The digging blade of a beach cleaner rests on a stainless square tube, 31.75 outside with 3 mm walls. This part closes each end of the tube and fixes it to a steel side plate.

Measure from the tube's axis, rearward positive, along the tube's top face.

- The side plate is 4.76 thick, with two 9 mm holes at +3.1 and +40.1, level with the tube's axis. Bolts can be reached only from the plate's outer side.
- The tube ends 7.9 short of the plate.
- A sheet lies on the tube's top face and runs on rearward, so nothing may stand above that face. Below, the part should stay in the tube's shadow, as sand flows past.
- Worst load at one end, from a stone near it: 1750 N rearward, and 50 N·m about the tube's axis.
- Salt water and abrasive sand.
- Yearly need: 80.

Bolts come from outside only, and one of them lands over the hollow tube, where no nut could be held. So the threads must be in this part. It is a flat plate of 304, 7.94 thick, which fills the gap to the side plate and gives an M8 thread about one diameter of length.

It is laser cut, welded to the tube, and tapped afterwards, so that welding heat can't spoil the threads. The tube's end is bevelled for the weld, which is ground flush on top, so that the sheet lies flat.

The plate is exactly as high as the tube, 31.75, and stays within its shadow. It begins flush with the tube's front and runs back to +52, 12 behind the second bolt. The bolts are 37 apart: 50 N·m puts about 1350 N on each, and the push adds 875 N. The front corners repeat the tube's 4 mm radius, and the rear ones are rounded to 14.

The part in OpenSCAD (millimetres):

```openscad
// Beam end.
//
// y runs rearward from the blade's edge and z upward from the blade's top face, so the tube's axis lies at y = 45.9, z = -23.3.

$fn = 96;

MEDIUM = 2.66;
PLATE = 4.76;
TAP_PLATE = 7.94;
TUBE_R = 4;
SMALL_TUBE = 31.75;
SCOOP_FROM = 30;
BLADE_BEAM = [SCOOP_FROM + SMALL_TUBE / 2, -PLATE - MEDIUM - SMALL_TUBE / 2];
BEAM_BOLTS = [for (u = [49, 86]) [u, BLADE_BEAM[1]]];

eps = 0.01;

low = BLADE_BEAM[1] - SMALL_TUBE / 2;
top = BLADE_BEAM[1] + SMALL_TUBE / 2;
back = BEAM_BOLTS[1][0] + 12;
back_r = 14;

module outline() {
    hull() {
        for (v = [low + TUBE_R, top - TUBE_R])
            translate([SCOOP_FROM + TUBE_R, v]) circle(TUBE_R);
        for (v = [low + back_r, top - back_r])
            translate([back - back_r, v]) circle(back_r);
    }
}

module holes(centres, d, depth) {
    for (c = centres)
        translate([c[0], c[1], -eps]) cylinder(d = d, h = depth + 2 * eps);
}

rotate([90, 0, 90])
    difference() {
        linear_extrude(TAP_PLATE) outline();
        holes(BEAM_BOLTS, 8, TAP_PLATE);
    }
```
